The operator of a cutting carriage sets its speed with this knob while the machine runs, often in gloves. It turns 140 degrees each way from the middle.

The knob sits on the flat top of a dial pointer, whose hub is 27.4 mm across there. That top is the datum. A 9.95 mm shaft stands 12 mm above it, with a flat 4 mm from its axis over the whole height. The torque is about 0.2 N m, and there must be no slip between knob and shaft.

Keep it within 60 mm across and 30 mm high, so that the scale round the pointer can be read. Radiant heat and spatter reach it. 3,000 a year; fitters must be able to remove it with a hexagon key.

At 46 mm across, 0.2 N m needs about 9 N at the rim, which is easy in gloves. Six flutes, 3 mm deep, give fingers a hold. The grip starts 8 mm above the pointer, so fingertips pass under it, and the knob is 20 mm high.

Heat and spatter rule out a plastic moulding. At 3,000 a year I die-cast it in A380. The shape draws straight: a hollow rim open below, a 3.5 mm top, and a hub whose foot matches the pointer's 27.4 mm. A ring-shaped core, 12 mm deep, hollows the hub between bore and skin so that it is not a thick lump.

The bore is reamed to 10 mm and 14 mm deep, which clears the shaft's end by 2 mm. An M5 set screw 4 mm above the base bears on the flat. It locks against turning and comes out with a hexagon key.

The part in CadQuery (millimetres):

```python
"""Speed knob."""

from math import acos, cos, degrees, radians, sin, tan
import cadquery as cq

DRILL_POINT = 118
KNOB_SCREW = 4

d, hub, height, rim = 46, 27, 20, 12
flutes, cutter, depth = 6, 9, 3
bore, bore_depth = 10, 14
thread, thread_length = 5, 11


def boss(z, way, d, length, draft):
    """A round boss or core pin, d across at its root."""
    top = d / 2 - length * tan(radians(draft))
    return cq.Workplane(obj=cq.Solid.makeCone(d / 2, top, length, cq.Vector(0, 0, z), cq.Vector(0, 0, way)))


def polar(r, angle):
    return r * cos(radians(angle)), r * sin(radians(angle))


def fluted(z, inset=0):
    """Outline of the grip at height z, drawn in by inset."""
    r, c, k = d / 2 - inset, d / 2 + cutter - depth, cutter + inset
    half = degrees(acos((r**2 + c**2 - k**2) / (2 * r * c)))
    step = 360 / flutes
    outline = cq.Workplane("XY", origin=(0, 0, z)).moveTo(*polar(r, step / 2 - half))
    for i in range(flutes):
        mid = (i + 0.5) * step
        outline = outline.threePointArc(polar(c - k, mid), polar(r, mid + half))
        outline = outline.threePointArc(polar(r, mid + step / 2), polar(r, mid + step - half))
    return outline.close().val()


def turned(points):
    return cq.Workplane("XZ").polyline(points).close().revolve(360, (0, 0), (0, 1))


grip = cq.Solid.makeLoft([fluted(height - rim, (rim - 3) * tan(radians(2))), fluted(height - 3)])

casting = (
    cq.Workplane(obj=grip)
    .union(boss(height - 3, 1, d - 2 * depth - 0.2, 3, 15))
    .cut(boss(height - rim, 1, d - 2 * depth - 5, rim - 3.5, 3))
    .union(boss(height - 3, -1, hub + 1.6, height - 3, 2))
)
casting = casting.edges().filter(lambda e: abs(e.Center().z - (height - 3.5)) < 0.1).fillet(0.8)

# Cores out a dial hub between its bore and its skin
casting = casting.cut(turned([(8.75, 0), (12, 0), (11.4, 12), (9.35, 12)]))

point = bore / 2 / tan(radians(DRILL_POINT / 2))
reamed = turned([(0, 0), (bore / 2, 0), (bore / 2, bore_depth), (0, bore_depth + point)])
tapped = cq.Workplane("XZ", origin=(0, 14, KNOB_SCREW)).circle(thread / 2).extrude(thread_length)

result = casting.cut(reamed).cut(tapped)
```
